Please cover the motor on top of each dispensing head, so that users see a clean shape and touch no hot or live parts.

Datum: the motor's axis, and the top of the bracket behind it.
- Motor with brake and encoder: 42 mm square, up to 78 mm above the datum. At its back a socket, 24 mm wide, stands out 6.5 mm, centred 23 mm up. A 7 mm lead runs straight back from it.
- Bracket: 3 mm sheet, 42 mm wide, starting 28 mm behind the axis; accessible from below.
- Under the motor its mount, 42 mm wide, fills the space from 21 mm in front of the axis back to the bracket, up to 3 mm above the datum.
- A cable junction stands 71 mm behind the axis.
- In front, the head's plate slides past 26 mm from the axis.
- The other head's motor can come within 88 mm, axis to axis.

No load beyond a knock. 200 a year, with no money for a mould.

Without a mould, 200 deep, thin-walled caps a year point to powder printing. PA12 prints without supports, takes paint, and stands a warm motor.

The hood is 46 × 74 × 81 mm with 1.5 mm walls. It clears the motor by 0.5 mm at the front and sides and by 1.5 mm on top. Its front is then 23 mm from the axis, 3 mm from the sliding plate.

It reaches back over the bracket, where two bosses, 10 mm square and 12 mm high, stand in the rear corners. Tapping screws enter their 2.3 mm holes from below, so no screw shows.

The rear wall has three upright slots, 8 mm wide and 5 mm apart, up to 54 mm above the bracket. They let some warm air out. The outer two start 18 mm up, above the bosses. The middle one starts at the foot, so that the hood slips down over the motor's lead; the bracket is fitted and the lead plugged in first.

A single window, 22 mm wide, would let a finger through to the hot motor, 30 mm behind the hood's rear face. A finger reaches less than 20 mm through the slots, and even the motor's socket is 23.5 mm behind that face.

The rear wall's slots are nearly the only vent, as the motor's mount and the bracket fill the foot to within 0.5 mm at the front and sides. The motor's temperature under the hood has to be tested in long runs.

CAD program (FreeCAD, mm):

```python
"""Motor hood. The motor's axis is at x = 0, y = 108, and the bracket's top at z = 446; the front faces -y."""

import FreeCAD as App
import Part
from FreeCAD import Vector

BACK = Vector(0, 1, 0)
UP = Vector(0, 0, 1)


def both(half, middle=0):
    return middle - half, middle + half


HOOD_W, HOOD_Y, HOOD_Z, HOOD_T = 46, (85, 159), (446, 527), 1.5
HOOD_SCREWS = [Vector(x, 153, HOOD_Z[0]) for x in both(16.5)]


def block(x, y, z, r):
    """A box between limits, with its upright edges rounded."""
    box = Part.makeBox(x[1] - x[0], y[1] - y[0], z[1] - z[0], Vector(x[0], y[0], z[0]))
    upright = [e for e in box.Edges if abs(e.Vertexes[0].Z - e.Vertexes[1].Z) > 0.01]
    return box.makeFillet(r, upright)


def slot(x, y, z):
    """An upright slot with round ends, extruded along y."""
    r = (x[1] - x[0]) / 2
    middle = (x[0] + x[1]) / 2
    low, high = z[0] + r, z[1] - r
    a, b = Vector(x[0], y[0], low), Vector(x[1], y[0], low)
    c, d = Vector(x[1], y[0], high), Vector(x[0], y[0], high)
    wire = Part.Wire([
        Part.Arc(a, Vector(middle, y[0], z[0]), b).toShape(),
        Part.LineSegment(b, c).toShape(),
        Part.Arc(c, Vector(middle, y[0], z[1]), d).toShape(),
        Part.LineSegment(d, a).toShape(),
    ])
    return Part.Face(wire).extrude(BACK * (y[1] - y[0]))


part = block(both(HOOD_W / 2), HOOD_Y, HOOD_Z, 2)
part = part.makeFillet(1, [e for e in part.Edges if e.CenterOfMass.z > HOOD_Z[1] - 0.01])
part = part.cut(block(both(HOOD_W / 2 - HOOD_T), (HOOD_Y[0] + HOOD_T, HOOD_Y[1] - HOOD_T), (HOOD_Z[0], HOOD_Z[1] - HOOD_T), 0.5))

bosses = [block(both(5, p.x), both(5, p.y), (HOOD_Z[0], HOOD_Z[0] + 12), 2) for p in HOOD_SCREWS]  # screw bosses
part = part.fuse(bosses).removeSplitter()
part = part.cut([Part.makeCylinder(2.3 / 2, 10, p, UP) for p in HOOD_SCREWS])

for x, low in ((-13, 464), (0, HOOD_Z[0] - 8), (13, 464)):  # slots too narrow for a finger; the middle one is open at the foot, for the lead
    part = part.cut(slot(both(4, x), (HOOD_Y[1] - HOOD_T, HOOD_Y[1]), (low, 500)))

result = part.removeSplitter()
Part.show(result)
```
